Design the part that holds a flat bend sensor along the back of a middle or ring finger up to 17 mm thick, and bends with it through 90 degrees, half at each of two joints. Measured along the finger from the foot of the sensor's films, the joints lie at 45 and 60 mm, the sensor is 12 mm wide and ends at 85 mm, and its wire joint reaches 11 mm below the foot; the part may run to 95 mm. It has to adjust to each wearer, resist the finger very little and be replaceable by a teacher with scissors, in dry classrooms, at 300 a year.

Kraft card 0.5 mm thick bends over both joints without a hinge and can be cut with scissors. The laser cuts the flat cross-shaped blanks, and the flaps are then rolled by hand.

The spine is as wide as the sensor, 12 mm, and runs from 11 mm below the films to 86 mm, so card backs the whole wire joint as well as the layers.

Two pairs of flaps, 12 mm tall, roll into rings that start at 22 and 74 mm. That leaves 11 mm from the lower ring to the first joint and 14 mm from the second joint to the upper ring, so the card between is free to bow. The bores are 23 and 20 mm. As the spine flattens one side, the real room is 21.8 and 18.4 mm, enough for a 17 mm finger. The flap ends lap by about 8 and 5 mm and are left loose, to be taped to the wearer's size.

The model, in CadQuery:

```python
"""Long splint."""

import math
import cadquery as cq

CARD = 0.5  # kraft card
LAP_GAP = 0.1  # between two plies of card
SPINE_W, RING_H = 12, 12
SHOULDER, CREASE_R, CREASE_FLAT = 0.2, 1, 1  # where a flap leaves the spine
TAILS = {"long": -11, "short": -7}  # where the card begins, below the foot of the films, so that it backs the whole wire joint
RING_SIZES = {  # bores and flat crossbar lengths of the base and the tip ring; the flaps are taped round the wearer's digit
    "finger": dict(bores=(23, 20), bars=(84, 71)),  # girths 72 and 63
    "little": dict(bores=(20, 18), bars=(84, 71)),  # girths 63 and 57
    "thumb": dict(bores=(24.5, 22), bars=(90, 80)),  # girths 77 and 69
}
EARLY_FOLD = 22
LATE_FOLD = 45
TIP_WRAP_AT, LITTLE_WRAP_AT = 47, 60.5
SPLINTS = {  # its tail, its rings, the foot of the base ring, its first fold, the foot of the tip wrap, and its tip
    "long": dict(tape="long", size="finger", ring=22, fold=LATE_FOLD, wrap=TIP_WRAP_AT, tip=86),
    "index": dict(tape="short", size="finger", ring=20, fold=LATE_FOLD, wrap=TIP_WRAP_AT, tip=83),
    "little": dict(tape="short", size="little", ring=38, fold=EARLY_FOLD, wrap=LITTLE_WRAP_AT, tip=85),
    "thumb": dict(tape="short", size="thumb", ring=31, fold=EARLY_FOLD, wrap=TIP_WRAP_AT, tip=83),
}
SIDES = (-1, 1)  # the inner flap is on the little finger's side, and the outer flap laps over it from the other


def developed(step, t):
    """The length of blank that a step takes."""
    return math.radians(abs(step[0])) * (step[1] + t / 2) if isinstance(step, tuple) else step


def fold_line(steps, t, level, start):
    """The start, middle (of an arc only) and end of each step through a folded strip at a level above its underside."""
    x, y, heading = start[0], start[1] + level, 0
    runs = []
    for step in steps:
        if isinstance(step, tuple):
            angle, r = math.radians(step[0]), step[1]
            radius = r + t - level if angle > 0 else -(r + level)  # positive to the left
            cx, cy = x - radius * math.sin(heading), y + radius * math.cos(heading)
            middle, end = [
                (cx + radius * math.sin(heading + a), cy - radius * math.cos(heading + a)) for a in (angle / 2, angle)
            ]
            heading += angle
        else:
            middle, end = None, (x + step * math.cos(heading), y + step * math.sin(heading))
        runs.append(((x, y), middle, end))
        x, y = end
    return runs


def folded(plane, steps, t, start=(0, 0)):
    """The section of a folded strip whose underside begins at start."""
    under, over = (fold_line(steps, t, level, start) for level in (0, t))
    back = [(end, middle, begin) for begin, middle, end in reversed(over)]
    section = cq.Workplane(plane).moveTo(*under[0][0])
    for runs in (under, back):
        if runs is back:
            section = section.lineTo(*back[0][0])
        for _, middle, end in runs:
            section = section.threePointArc(middle, end) if middle else section.lineTo(*end)
    return section.close()


def ring_depth(d):
    """How far the middle of a ring lies under the back of the splint."""
    arm = d / 2 + CARD + LAP_GAP - CREASE_R
    return CARD + CREASE_R + math.sqrt(arm**2 + CREASE_FLAT**2 - (SPINE_W / 2 + SHOULDER) ** 2)


def flap_steps(d, bar, outer):
    """One flap from the spine's edge: a crease, a short flat and the roll. The outer flap laps over the inner one."""
    r, half = d / 2 + (CARD + LAP_GAP) * outer, SPINE_W / 2 + SHOULDER
    span = math.hypot(half, ring_depth(d) - CARD - CREASE_R)
    flat = math.sqrt(span**2 - (r - CREASE_R) ** 2)
    steps = [SHOULDER, (-math.degrees(math.atan2(flat, r - CREASE_R) + math.asin(half / span)), CREASE_R), flat]
    rest = (bar - SPINE_W) / 2 - sum(developed(step, CARD) for step in steps)
    return steps + [(-math.degrees(rest / (r + CARD / 2)), r)]


def rings(kind):
    """Foot, bore and crossbar length of a splint's two rings."""
    s = SPLINTS[kind]
    size = RING_SIZES[s["size"]]
    return list(zip((s["ring"], s["tip"] - RING_H), size["bores"], size["bars"]))


def spine_ends(kind):
    return TAILS[SPLINTS[kind]["tape"]], SPLINTS[kind]["tip"]


def across(side, foot, top):
    """The plane across the spine half-way between foot and top: x toward that side, y outward."""
    return cq.Plane(origin=(0, (foot + top) / 2, 0), xDir=(side, 0, 0), normal=(0, -side, 0))


kind = "long"

tail, tip = spine_ends(kind)
part = cq.Workplane("XY", origin=(0, tail, -CARD)).box(SPINE_W, tip - tail, CARD, centered=(True, False, False))
for foot, d, bar in rings(kind):
    for side in SIDES:
        section = folded(across(side, foot, foot + RING_H), flap_steps(d, bar, side > 0), CARD, (SPINE_W / 2, -CARD))
        part = part.union(section.extrude(RING_H / 2, both=True))

result = part
```
